To set the tooth play of a scanner's table drive, a gearbox swings on a dowel until its pinion meets the gear, and is then bolted down. This part is the fixed abutment for the screw that pushes the box.

- The box's upright rear face is the datum. The push acts square to it, 10 mm above the steel base plate and 92 mm sideways from the dowel.
- The pusher is an M6 set screw, 30 mm long, with a locknut 5.2 mm high.
- The base plate has two M6 threads, 14 mm behind the face and 14 mm to each side of the push line.
- The pinion's axis is 40 mm sideways from the dowel.
- If the box's bolts slip, the screw sees about 0.8 kN.
- Dry, indoors; five a year.

Sawn S235 bar is enough: a 44 x 16 x 20 mm block with three holes, drilled in a jig and blackened. Steel lets the M6 thread run straight in the block, without an insert.

The 16 mm depth puts its front 6 mm from the box. Gap, block and nut add up to 6 + 16 + 5.2 = 27.2 mm, so the 30 mm screw still stands out for a key. The threaded hole is at mid-height, 10 mm up, on the push line.

Two 6.6 mm holes, 28 mm apart, take the holding screws. Between each of them and the thread 7.7 mm of steel remains. One turn of the screw moves the box 1 mm at the push point and the pinion 40 / 92 = 0.43 mm, fine enough to feel the teeth close up.

The part in build123d (millimetres):

```python
"""Mesh block, about its own centre: the box's rear face is at y = -14, the base plate's top at z = -10, and the screw pushes toward -y."""

from functools import cache
from build123d import *

UP, DOWN, RIGHT, LEFT, BACK, FRONT = (0, 0, 1), (0, 0, -1), (1, 0, 0), (-1, 0, 0), (0, 1, 0), (0, -1, 0)
CENTRE = [(0, 0)]


def both_sides(*points):
    return [(side * a, b) for a, b in points for side in (-1, 1)]


CLEAR = {2.5: 2.9, 3: 3.4, 4: 4.5, 5: 5.5, 6: 6.6, 8: 9, 10: 11, 12: 13.5}
MESH_BLOCK = (44, 16, 20)
MESH_BLOCK_SCREWS = both_sides((14, 0))
HIGH = (Align.CENTER, Align.CENTER, Align.MAX)
ACROSS = {UP: RIGHT, DOWN: RIGHT, RIGHT: BACK, LEFT: FRONT, FRONT: RIGHT, BACK: LEFT}


def on(way, x=0, y=0, z=0):
    """A place on a face that looks that way; on upright faces its own y points up."""
    return Plane((x, y, z), ACROSS[way], way).location


def spots(points, level, way=UP):
    """Places on the face at that level, each given by its two other coordinates."""
    axis = [abs(v) for v in way].index(1)
    return [on(way, *point[:axis], level, *point[axis:]) for point in points]


def drill(places, d, depth):
    with Locations(*places):
        Cylinder(d / 2, depth, align=HIGH, mode=Mode.SUBTRACT)


def section(w, h, wall=0, r=0):
    with BuildSketch() as sketch:
        RectangleRounded(w, h, r) if r else Rectangle(w, h)
        if wall and r > wall:
            RectangleRounded(w - 2 * wall, h - 2 * wall, r - wall, mode=Mode.SUBTRACT)
        elif wall:
            Rectangle(w - 2 * wall, h - 2 * wall, mode=Mode.SUBTRACT)
    return sketch.sketch


def prism(sketch, height, at=Location(), mode=Mode.ADD):
    extrude(at * sketch, height, dir=Plane(at).z_dir, mode=mode)


def stock(axis, sizes, low, high):
    """A length of bar or tube; its width lies along the next axis."""
    prism(section(*sizes), high - low, {"X": Plane.YZ, "Y": Plane.ZX, "Z": Plane.XY}[axis].offset(low).location)


@cache
def make_mesh_block():
    length, w, h = MESH_BLOCK
    with BuildPart() as p:
        stock("X", (w, h), -length / 2, length / 2)
        drill(spots(MESH_BLOCK_SCREWS, h / 2), CLEAR[6], h)
        drill(spots(CENTRE, w / 2, BACK), 6, w)
    return p.part


result = make_mesh_block()
```
